This disc carries the six blades of a centrifugal fan wheel and closes their passages at the rear. It takes the drive from the motor's turning bell.

Datum: the bell's axis and flange face, with angles anticlockwise from one screw, seen from the inlet. The bell offers a 131.8 mm spigot 2.5 mm high, a flange 161 mm across and six M5 threads equally spaced on 148 mm.

Each blade, repeated every 60°, has three tabs 7 × 2 mm, centred at 98.2 mm radius and 12.6°, 114.8 mm and 35.6°, 133.3 mm and 54.5°. They lie along an arc of 147 mm radius, and the blades end 140 mm from the axis.

The wheel turns clockwise at 2,680 rpm with 1.4 N m. Each blade pulls outward with 550 N, about half of it on this disc. Show the direction of rotation where a fitter sees it through the inlet. Limits are 315 mm diameter and 300 g. Air is −20 to +70 °C, with condensation. Quantity: 20,000 a year.

Weight decides the material. In 2 mm aluminium 5052-H32 the plate weighs about 260 g. Steel of equal bending stiffness would be 1.4 mm thick and weigh about 530 g, well over the limit. The alloy also stands condensation without paint.

The plate is 282 mm across, 1 mm past the blades' ends in radius. That leaves 5 mm of metal outside the outermost slots.

Eighteen slots of 7.3 × 2.3 mm take the tabs with 0.15 mm on each side, and the tabs are upset behind the plate. Half a blade's pull over three tabs is 550 / 2 / 3 = 92 N each. On a 7 × 2 mm face that is about 7 MPa, which is little for this sheet.

The 132 mm bore centres the plate on the spigot with 0.1 mm all round. The 5.5 mm screw holes are looser, so they don't fight it.

One press stroke blanks and pierces the plate, which keeps bore and slots true to each other. An arrow is then embossed 0.6 mm high between two screws, inside the blades, pointing clockwise.

CAD program (build123d, mm):

```python
"""Back plate."""

from math import cos, radians, sin
from build123d import *

SHEET = 2
PLATE_D = 282
BLADES = 6
BLADE_POINTS = (93.5, 1), (118, 38), (140, 59.5)  # radius and angle on the convex face
REAR_TABS = (20, 66, 111)
TAB_W, TAB_PLAY = 7, 0.3
ARROW_AT, ARROW_SWEEP, ARROW_W, ARROW_HEAD, ARROW_H = 263, 17, 3, 8, 0.6
WHEEL_SCREWS = 6
WHEEL_PCD = 148
WHEEL_HOLE_D = 5.5
SPIGOT_D = 132


def polar(r, angle):
    return r * cos(radians(angle)), r * sin(radians(angle))


BLADE_ARC = Edge.make_three_point_arc(*[polar(*p) for p in BLADE_POINTS])
WHEEL_HOLES = [polar(WHEEL_PCD / 2, 360 / WHEEL_SCREWS * i) for i in range(WHEEL_SCREWS)]


def tab_places(tabs, blades=1):
    along = [s / BLADE_ARC.length for s in tabs]
    return [Rot(0, 0, 360 / blades * i) * Plane(BLADE_ARC @ u, BLADE_ARC % u, (0, 0, 1)).location * Pos(0, SHEET / 2)
            for i in range(blades) for u in along]


def arrow():
    """An emboss that points the way the wheel turns."""
    with BuildPart() as mark:
        with BuildSketch(Plane.XZ), Locations((WHEEL_PCD / 2, ARROW_H / 2)):
            Trapezoid(ARROW_W, ARROW_H, 50)
        revolve(axis=Axis.Z, revolution_arc=ARROW_SWEEP)
        with BuildSketch(), Locations((WHEEL_PCD / 2, 1)):
            Polygon((-ARROW_HEAD / 2, 0), (0, -ARROW_HEAD), (ARROW_HEAD / 2, 0), align=None)
        extrude(amount=ARROW_H, taper=40)
    return Rot(0, 0, ARROW_AT) * mark.part


with BuildPart() as plate:
    with BuildSketch():
        Circle(PLATE_D / 2)
        Circle(SPIGOT_D / 2, mode=Mode.SUBTRACT)
        with Locations(WHEEL_HOLES):
            Circle(WHEEL_HOLE_D / 2, mode=Mode.SUBTRACT)
        with Locations(tab_places(REAR_TABS, BLADES)):
            Rectangle(TAB_W + TAB_PLAY, SHEET + TAB_PLAY, mode=Mode.SUBTRACT)
    extrude(amount=SHEET)
    add(Pos(0, 0, SHEET) * arrow())
    add(arrow(), mode=Mode.SUBTRACT)

result = plate.part
```
